Design the body of a robot tool that an arm picks up by a bayonet and parks by itself. Zero is where it meets the wrist's rim; plus runs toward the gripper. The wrist's cup is 64 mm wide and 16 mm deep, and eight 5 mm pins at −9 mm reach in to a 56 mm circle. They enter straight and lock after 22.5°. Two 4 mm latch pins on a 79 mm circle stop the turn.

Inside sits a gear motor, 42 mm across and 48 mm long, with a 13 mm boss and M3 threads on a 20 mm circle; its front is at 42 mm. A lid on its back, 47.85 mm across and with an O-ring, closes the body flush with its wrist end. A nose with a 47.96 mm pilot, 3.8 mm long, goes on at 52 mm with M4 screws on a 58 mm circle. In the rack the tool hangs in a 71.5 mm opening, wrist side up, under two sprung catches, whose pins reach in to an 83.6 mm circle. Two 4 mm pegs, also on a 79 mm circle, stand 6 mm out of the rack; they push the latch pins back and keep the tool from turning while the wrist unlocks. The joint carries 70 N m, in rain. 60 a year.

All main surfaces share one axis, so it is turned, with the bayonet's notches milled afterwards. The small bayonet teeth carry the whole tool, hence 7075, hard anodised against the sliding pins.

The plug is 63.94 mm across and 15 mm long, with a 55.4 mm groove for the pins and eight 8 mm notches into it. The teeth left between them are 3.45 mm thick. At 70 N m the worst one sees about 580 N on some 60 mm² at its root, or 10 MPa in shear. An O-ring sits between groove and collar.

The collar, 88 mm across and 6 mm thick, carries the tool in the rack and has the two latch holes, which go right through to let the rack's pegs in from below. Its lower edge slopes, so it pushes the catches aside on the way in. Below it the 70 mm barrel passes the opening. A 48 mm bore takes the lid with its O-ring and the motor, which is screwed to a 6 mm deck, and the same size at the far end centres the nose.

The model, in build123d:

```python
"""Coupler shell. The tool's half of the changer; it hangs in the rack by its collar. The brief's zero, where the collar meets the wrist's rim, is z = 38 here; z runs toward the gripper."""

from build123d import *

class Sizes:
    """A group of named sizes."""

    def __init__(self, **sizes):
        self.__dict__.update(sizes)


PITCH = {2.5: 0.45, 3: 0.5, 4: 0.7, 5: 0.8, 6: 1, 8: 1.25, 10: 1.5, 16: 1.5}
TAP_DRILL = {2.5: 2.05, 3: 2.5, 4: 3.3, 5: 4.2, 6: 5, 8: 6.8, 10: 8.5, 16: 14.5}
CLEAR = {2.5: 2.9, 3: 3.4, 4: 4.5, 5: 5.5, 6: 6.6, 8: 9, 10: 11}
LEAD_IN = 0.5
O_RING = Sizes(cord=1.5, groove=2.2, less=2.5, spigot_z=-2.1)  # less: of the groove's diameter, for 15 to 17% of squeeze
COUPLER = Sizes(foot_d=88, foot_top=38, floor=8, spigot=64, lap=15, collar=6, d=70, cavity=48, cone=(94, 119), nose=38, wall=(80, 90), motor_d=42, motor_z=32, motor_screws=20,
                pilot=48, deck=86, nose_screws=58, seals=(34.1, 88.1))
BAYONET = Sizes(count=8, pin=(5, 16), z=29, groove=55.4, notch=8, turn=22.5)
LATCH = Sizes(circle=79, angle=45, body=(6, 20), press=0.03, pin=4, stroke=5)
CATCH = Sizes(w=20, h=13, screws=13, play=0.2, flat=2.4, flat_angle=90, lead_in=(2.1, 3.8))
ADAPTER = Sizes(plug=20, flange=56, flange_z=314, bore=13, seal=(19, 5), screws=(40, 24))
DOWN = (Align.CENTER, Align.CENTER, Align.MAX)
FLIP = Rot(180, 0, 0)


def circle_of(d, count, z, start=0, down=False):
    """Places on a bolt circle."""
    return [Rot(0, 0, start + k * 360 / count) * Pos(d / 2, 0, z) * (FLIP if down else Pos()) for k in range(count)]


def drill(places, d, depth, above=0):
    with Locations([p * Pos(0, 0, above) for p in places]):
        Cylinder(d / 2, depth + above, align=DOWN, mode=Mode.SUBTRACT)


def tap(places, d, depth):
    """A blind thread, with its core hole three pitches deeper."""
    drill(places, d, depth)
    drill(places, TAP_DRILL[d], depth + 3 * PITCH[d])


def outline(points, plane=Plane.XY):
    """A face from its corners; a third number rounds that corner."""
    with BuildSketch() as sketch:
        Polygon(*[p[:2] for p in points], align=None)
        for x, y, r in (p for p in points if len(p) > 2):
            fillet(sketch.vertices().sort_by_distance((x, y, 0))[0], r)
    face = sketch.sketch.face()
    return plane * (face if face.normal_at().Z > 0 else -face)


def turned(points):
    """Revolves (diameter, z) corners about z; a third number chamfers that corner."""
    corners, path = [Vector(p[0] / 2, p[1]) for p in points], []
    for k, (p, here) in enumerate(zip(points, corners)):
        beside = (corners[k - 1], corners[(k + 1) % len(points)])
        path += [here + (other - here).normalized() * p[2] for other in beside] if len(p) > 2 else [here]
    revolve(outline([(p.X, p.Y) for p in path], Plane.XZ), Axis.Z)


def groove_corners(d, floor, z):
    low, high = z - O_RING.groove / 2, z + O_RING.groove / 2
    return [(d, low), (floor, low), (floor, high), (d, high)]


def bayonet_notches():
    return circle_of(BAYONET.groove + BAYONET.notch - 1, BAYONET.count, COUPLER.foot_top - COUPLER.lap, LATCH.angle, down=True)


def latch_places(z):
    return circle_of(LATCH.circle, 2, z, LATCH.angle)


NOTCH_DEPTH = BAYONET.z - BAYONET.pin[0] / 2 - COUPLER.foot_top + COUPLER.lap + 0.5


def nose_screws(z):
    return circle_of(COUPLER.nose_screws, 4, z)


c, b, start = COUPLER, BAYONET, COUPLER.foot_top - COUPLER.lap
spigot, low, high, collar = c.spigot - 0.06, b.z - b.pin[0] / 2 - 0.05, b.z + b.pin[0] / 2 + 0.1, c.foot_top + c.collar
with BuildPart() as part:
    turned([(c.cavity, start, LEAD_IN), (spigot, start, 1), (spigot, low), (b.groove, low), (b.groove, high), (spigot, high), *groove_corners(spigot, c.spigot - O_RING.less, c.seals[0]), (spigot, c.foot_top),
            (c.foot_d, c.foot_top, 0.2), (c.foot_d, collar - CATCH.lead_in[1]), (c.foot_d - 2 * CATCH.lead_in[0], collar), (c.d, collar), (c.d, c.wall[1], 0.3), (c.pilot, c.wall[1], LEAD_IN),
            (c.pilot, c.deck), (ADAPTER.bore, c.deck), (ADAPTER.bore, c.wall[0]), (c.cavity, c.wall[0])])
    drill(bayonet_notches(), b.notch, NOTCH_DEPTH)
    drill(latch_places(collar), LATCH.pin + 0.1, c.collar)
    drill(circle_of(c.motor_screws, 4, c.deck), CLEAR[3], c.deck - c.wall[0])
    tap(nose_screws(c.wall[1]), 4, 10)

result = part.part
```
